Inside a white two-door cabinet, a removable shelf carries 100 N of magazines with less than 2 mm of sag. The cabinet's sides are 564 mm apart and its back is 369.5 mm behind the front edge; four angle supports hold the shelf, 37 and 325 mm behind that edge, each with a 2 mm plate against the side and an upright peg, 4 mm across and 5 mm high, 10 mm in from the side's face. The shelf must not slide out when things are pulled off it, and 300 are needed a year.

The supports set the length: between their 2 mm plates there is 560 mm, and I make the shelf 559 mm, so it drops in with 0.5 mm at each end. Its ends lie 2.5 mm from the sides and stay unbanded; front and rear edges get 1 mm band, so the board is cut 353 mm wide for a finished 355 mm. Set 10 mm behind the cabinet's front edge, it stops 4.5 mm short of the back.

The material is 18 mm melamine-faced MDF. With 100 N spread over a 564 mm span and a modulus of 2,500 MPa it sags about 0.5 mm.

Four blind holes in the underside drop over the pegs and keep the shelf from sliding forward. They are 5 mm wide for a 4 mm peg, which absorbs errors in the supports' positions, and 7 mm deep, so the shelf rests on the ledges and not on the peg tips.

The model, in CadQuery:

```python
"""Inner shelf, drawn upside down: the underside, with the peg holes, is on top at z = 0.

y = 0 is the shelf's banded front edge, 10 mm behind the cabinet's front edge.
"""

import cadquery as cq

WIDTH = 600
BOARD = 18
BAND = 1
INNER_X = WIDTH / 2 - BOARD
PITCH, SETBACK = 32, 37  # System 32
PIN_YS = (SETBACK, SETBACK + 9 * PITCH)
PEG_OUT = 10
PEG_HOLE = 5
PEG_DEPTH = 7
INNER_W, INNER_D, INNER_Y = 2 * INNER_X - 5, 355, 10
INNER_SIZE = (INNER_W, INNER_D, BOARD)
BOTH = (-1, 1)
PEG_HOLES = [(s * (INNER_X - PEG_OUT), y - INNER_Y) for s in BOTH for y in PIN_YS]


def board(length, width, thickness, end_band=BAND):
    """A board, cut short of its finished size by the bands."""
    return cq.Workplane("XY", origin=(0, width / 2, -thickness)).box(
        length - 2 * end_band, width - 2 * BAND, thickness, centered=(True, True, False)
    )


result = (
    board(*INNER_SIZE, end_band=0)
    .faces(">Z")
    .workplane(origin=(0, 0, 0))
    .pushPoints(PEG_HOLES)
    .hole(PEG_HOLE, PEG_DEPTH)
)
```
